The last gear of a toy climbing car turns the shaft that drives all the wheels.

- Shaft: hexagon, 2.9 mm across flats. The gear must go on by hand.
- Axial room: from the end of a 4.2 mm sleeve, taken as zero, to a bearing flange of 5.5 mm diameter at 5.0 mm. Another gear turns freely on the sleeve. It ends at -0.1 mm in a pinion of 4.1 mm radius, and the last gear must keep it on the sleeve.
- Mate: nylon pinion, 12 teeth, module 0.5, 20 degrees, shift +0.3, on a shaft 13 mm away. Its teeth run from -0.4 to 5.1 mm. Below -0.4 mm the same shaft carries a wheel of 9.9 mm radius.
- Reduction 3.33.
- Torque 43 mN m in normal running, 130 at motor stall; 50 rpm.
- The case leaves a radius of 11 mm.
- The gear runs in grease. Plan on 50,000 a year.

A reduction of 3.33 from 12 teeth gives 40, with a shift of -0.3 to hold the 13 mm centres. This mesh carries the most torque in the box: 130 / 10 = 13 N at stall. The teeth are therefore 3.6 mm wide, which keeps the bending stress near 13 / (3.6 x 0.5 x 0.35) = 21 MPa. Acetal carries that and pairs well with the nylon pinion.

Full width is needed only at the teeth. Inside 7.3 mm radius the web drops to 2.3 mm, which avoids a thick moulding that would sink and run out of true.

Torque leaves through a hexagon bore, 3.0 mm across flats. A 7 mm hub and a 0.4 mm collar stretch it to 4.9 mm, so the gear is captive in its 5.0 mm space with 0.1 mm of play and needs no fastener. The collar also holds the teeth clear of the neighbouring wheel. At 6 mm diameter it overlaps the end of the 4.2 mm sleeve, and so keeps the free gear on it.

The part in FreeCAD (millimetres):

```python
"""Final gear. z = 0 is the back of its teeth; the sleeve ends at z = -0.4, on the collar."""

from math import acos, cos, degrees, pi, radians, sin, tan
import FreeCAD as App
import Part
from FreeCAD import Vector

DRAFT = 0.8
SLOPE = tan(radians(DRAFT))
HEX_CORNER = 30
HEX_BORE, HEX_BORE_R, HEX_FIT_L = 3, 0.2, 7  # a sliding fit, whose flats carry the torque
SLEEVE_D = 4.2
HUB_D = 7
MODULE = 0.5
BACKLASH = 0.08
PINION_SHIFT = 0.3
STAGES = [(12, 40), (14, 38), (12, 40)]
GEAR_W = 2.3
COLLAR_H, GATE_R, GATE_WELL_D, GATE_WELL_H = 0.4, 6, 2.6, 0.5  # each gear runs on a collar, and its gate lies sunk in the web
FINAL_W = 3.6
FINAL_L = 4.5
FINAL_RIM_R = 7.3


def polar(r, angle, z=0.0):
    return Vector(r * cos(radians(angle)), r * sin(radians(angle)), z)


def post(x, y, diameter, root, tip):
    """A round boss or core pin that has this diameter at its tip and grows toward its root."""
    height = abs(tip - root)
    return Part.makeCone(diameter / 2 + height * SLOPE, diameter / 2, height, Vector(x, y, root), Vector(0, 0, tip - root))


def hexagon(flats, z):
    """A hexagon with rounded corners, at height z."""
    corners = []
    for k in range(6):
        angle = HEX_CORNER + 60 * k
        centre = polar((flats / 2 - HEX_BORE_R) / cos(radians(30)), angle, z)
        corners.append([centre + polar(HEX_BORE_R, angle + turn) for turn in (-30, 0, 30)])
    edges = []
    for k in range(6):
        edges.append(Part.Arc(*corners[k]).toShape())
        edges.append(Part.LineSegment(corners[k][2], corners[(k + 1) % 6][0]).toShape())
    return Part.Wire(edges)


def hex_bore(z0, z1, fit=HEX_FIT_L):
    """A bore for the hexagon shaft, with a lead-in at z0 and draft down to where it fits."""
    way, drafted = 1 if z1 > z0 else -1, abs(z1 - z0) - 0.5 - fit
    mouth = [(z0 + 0.5 * way, HEX_BORE + 2 * SLOPE * drafted), (z1 - fit * way, HEX_BORE)] if drafted > 0 else [(z0 + 0.5 * way, HEX_BORE)]
    sections = [hexagon(flats, z) for z, flats in ((z0, HEX_BORE + 0.6), *mouth, (z1, HEX_BORE))]
    return Part.makeLoft(sections, True, True)


def spur(teeth, shift):
    """An involute outline of 20 deg with a tooth on its x axis."""
    pressure = radians(20)
    r = MODULE * teeth / 2
    base, root, tip = r * cos(pressure), r + MODULE * (shift - 1.25), r + MODULE * (shift + (0.85 if shift > 0 else 1))
    thick = MODULE * (pi / 2 + 2 * shift * tan(pressure)) - BACKLASH / 2

    def half(at):
        a = acos(min(base / at, 1))
        return degrees(thick / 2 / r + tan(pressure) - pressure - tan(a) + a)

    foot = max(base, root)
    edges = []
    for k in range(teeth):
        middle = 360 * k / teeth
        rising, falling = ([polar(at, middle + way * half(at)) for at in (foot, (foot + tip) / 2, tip)] for way in (-1, 1))
        if root < foot:
            edges.append(Part.LineSegment(polar(root, middle - half(foot)), rising[0]).toShape())
        edges.append(Part.Arc(*rising).toShape())
        edges.append(Part.LineSegment(rising[2], falling[2]).toShape())
        edges.append(Part.Arc(falling[2], falling[1], falling[0]).toShape())
        if root < foot:
            edges.append(Part.LineSegment(falling[0], polar(root, middle + half(foot))).toShape())
        edges.append(Part.LineSegment(polar(root, middle + half(foot)), polar(root, middle + 360 / teeth - half(foot))).toShape())
    return Part.Face(Part.Wire(edges))


def collar(diameter):
    """The thrust face on the back of a gear."""
    return post(0, 0, diameter, 0, -COLLAR_H)


def gate_well():
    return post(GATE_R, 0, GATE_WELL_D, 0, GATE_WELL_H)


gear = spur(STAGES[2][1], -PINION_SHIFT).extrude(Vector(0, 0, FINAL_W))
gear = gear.cut(post(0, 0, 2 * FINAL_RIM_R, FINAL_W, GEAR_W))
gear = gear.fuse(post(0, 0, HUB_D, 0, FINAL_L)).removeSplitter()
gear = gear.fuse(collar(SLEEVE_D + 1.8)).removeSplitter()
gear = gear.cut(gate_well())
gear = gear.cut(hex_bore(-COLLAR_H, FINAL_L))

result = gear
Part.show(result)
```
